- Bottom panel of a breaker's welded frame, 2,000 a year; x forward, y right from the middle pole, z up from the underside.
- Cubicle: four M12 bolts, x -40 and 235, y ±260, carrying 90 kg.
- Tenons 30 long enter it: at x 125 and 270 from 3 mm plates (y ±271.5) and 6 mm walls (y -138, -46, 46, 175); at x 55 from 6 mm brackets 9.5 beside each pole (y 0, ±210).
- Spring anchors with 25.9 spigots, x 192 and 280, y 230, each pull up 1,065 N.
- Front cover: M5 screws at x 308.5, y ±264, z 15.
- From below: 25 mm sockets to pole bolts (x -70 and 54, 44 beside each pole) and stop bolt (133,72); a 35 mm nut (133,112); spanners under each pole; 33 mm pins at y -95.
- Frame rear x -88, width 566. The tumbler takes no large panels.

This panel places the frame's walls, carries the breaker on its bolts and lets tools through. I laser-cut it from 3 mm S235, which welds to the walls, and powder-coat it with the finished frame. A 22 mm lip folded up at the front has two 7 mm holes for the weld nuts of the cover's screws.

The slots are 0.3 mm wider than the tenons, so they place the walls sideways. They are 1.3 mm longer, which takes up the errors of folded neighbours.

Fifteen holes of 26 mm pass the sockets and seat the two spring anchors; one of 40 mm passes the large nut. Under each pole a window of 70 x 56 mm gives a spanner room to swing. Two more, 130 x 70 mm, lie beside the middle pole, and its pins go in through the left one. The window corners have 10 mm radii.

The panel is too large for the tumbler, so its cut edges are brushed by hand.

The part in FreeCAD (millimetres):

```python
"""Floor."""

import math
import FreeCAD as App
import Part
from FreeCAD import Vector


def polar(radius, angle, centre=(0, 0)):
    return (centre[0] + radius * math.cos(math.radians(angle)), centre[1] + radius * math.sin(math.radians(angle)))


CLEAR = {3: 3.4, 4: 4.5, 5: 5.5, 6: 6.6, 8: 9, 10: 11, 12: 13}
WELD_NUT_HOLE = {4: 6, 5: 7}
WIDTH = 566
SHEET = 3
BEND_R = 3
REAR_X = -88
FRONT_X = 308.5
FLOOR_LIP = 22
SIDE_Y = 270  # inner face of the side plates
WALL = 6
WALL_Y = (-141, -49, 43, 172)  # their left faces: control | trip | transmission | charging | spring bay
FIXINGS = [(x, y) for x in (-40, 235) for y in (-260, 260)]  # four M12 on 520 x 275
FIXING_M = 12
BRACKET_Y = 6.5
TENON_L = 30
TENON_PLAY = 0.3
TENON_SLACK = 1
FLOOR_TENONS = (125, 270)
BRACKET_TENON = 55
CLEVIS_WINDOW, CLEVIS_WINDOW_X, FLOOR_WINDOW_R = (70, 56), -10, 10  # openings in the floor for spanners and pliers
PIN_WINDOW, PIN_WINDOWS = (130, 70), [(15, -97), (15, 105)]
SOCKET_ACCESS_D, DAMPER_ACCESS_D = 26, 40
COVER_SCREWS = [(-264, 15), (264, 15)]
PITCH = 210
POLES = (-PITCH, 0, PITCH)
FOOT_BOLTS = [(x, y) for x in (-70, 54) for y in (-44, 44)]
MAIN = (165, 122)
STOP_TOE = polar(34, 200, MAIN)
STOP_Y = 72
DAMPER_Y = 112
CAM = (236, 263)
CLOSING_ANCHOR = (CAM[0], 32)
CLOSING_Y = 230
ANCHOR_BOLTS = (-44, 44)


def folded_floor():
    """The bent sheet: a flat floor with a lip standing up along its front."""
    outer_r = BEND_R + SHEET
    centre = (FRONT_X - outer_r, outer_r)

    def point(x, z):
        return Vector(x, -WIDTH / 2, z)

    def line(a, b):
        return Part.LineSegment(point(*a), point(*b)).toShape()

    def bend(radius):
        return Part.Arc(*(point(*polar(radius, angle, centre)) for angle in (-90, -45, 0))).toShape()

    section = Part.Wire([
        line((REAR_X, 0), (centre[0], 0)),
        bend(outer_r),
        line((FRONT_X, outer_r), (FRONT_X, FLOOR_LIP)),
        line((FRONT_X, FLOOR_LIP), (FRONT_X - SHEET, FLOOR_LIP)),
        line((FRONT_X - SHEET, FLOOR_LIP), (FRONT_X - SHEET, outer_r)),
        bend(BEND_R),
        line((centre[0], SHEET), (REAR_X, SHEET)),
        line((REAR_X, SHEET), (REAR_X, 0)),
    ])
    return Part.Face(section).extrude(Vector(0, WIDTH, 0))


def opening(length, width, place):
    """A rectangular cutter through the floor, centred on place."""
    return Part.makeBox(length, width, SHEET, Vector(place[0] - length / 2, place[1] - width / 2, 0))


def window(size, place):
    """An opening with rounded corners."""
    box = opening(*size, place)
    return box.makeFillet(FLOOR_WINDOW_R, [e for e in box.Edges if e.BoundBox.ZLength > SHEET / 2])


POLE_BOLTS = [(x, pole + y) for pole in POLES for x, y in FOOT_BOLTS]
ANCHOR_BOSSES = [(CLOSING_ANCHOR[0] + x, CLOSING_Y) for x in ANCHOR_BOLTS]
WALL_MIDDLES = [y + WALL / 2 for y in WALL_Y]
BRACKET_SLOTS = [(BRACKET_TENON, pole + way * (BRACKET_Y + WALL / 2)) for pole in POLES for way in (-1, 1)]


def mortises(places, thickness=WALL, slack=0):
    """The slots for tenons, along x."""
    return [opening(TENON_L + TENON_PLAY + slack, thickness + TENON_PLAY, place) for place in places]


cutters = [window(CLEVIS_WINDOW, (CLEVIS_WINDOW_X, y)) for y in POLES]
cutters += [window(PIN_WINDOW, place) for place in PIN_WINDOWS]
for diameter, places in ((SOCKET_ACCESS_D, [*POLE_BOLTS, *ANCHOR_BOSSES, (STOP_TOE[0], STOP_Y)]),
                         (CLEAR[FIXING_M], FIXINGS), (DAMPER_ACCESS_D, [(STOP_TOE[0], DAMPER_Y)])):
    cutters += [Part.makeCylinder(diameter / 2, SHEET, Vector(x, y, 0)) for x, y in places]
cutters += mortises([*BRACKET_SLOTS, *((x, y) for x in FLOOR_TENONS for y in WALL_MIDDLES)], slack=TENON_SLACK)
cutters += mortises([(x, way * (SIDE_Y + SHEET / 2)) for x in FLOOR_TENONS for way in (-1, 1)], SHEET, TENON_SLACK)
for y, z in COVER_SCREWS:
    cutters.append(Part.makeCylinder(WELD_NUT_HOLE[5] / 2, SHEET, Vector(FRONT_X - SHEET, y, z), Vector(1, 0, 0)))

result = folded_floor().cut(cutters)
Part.show(result)
```
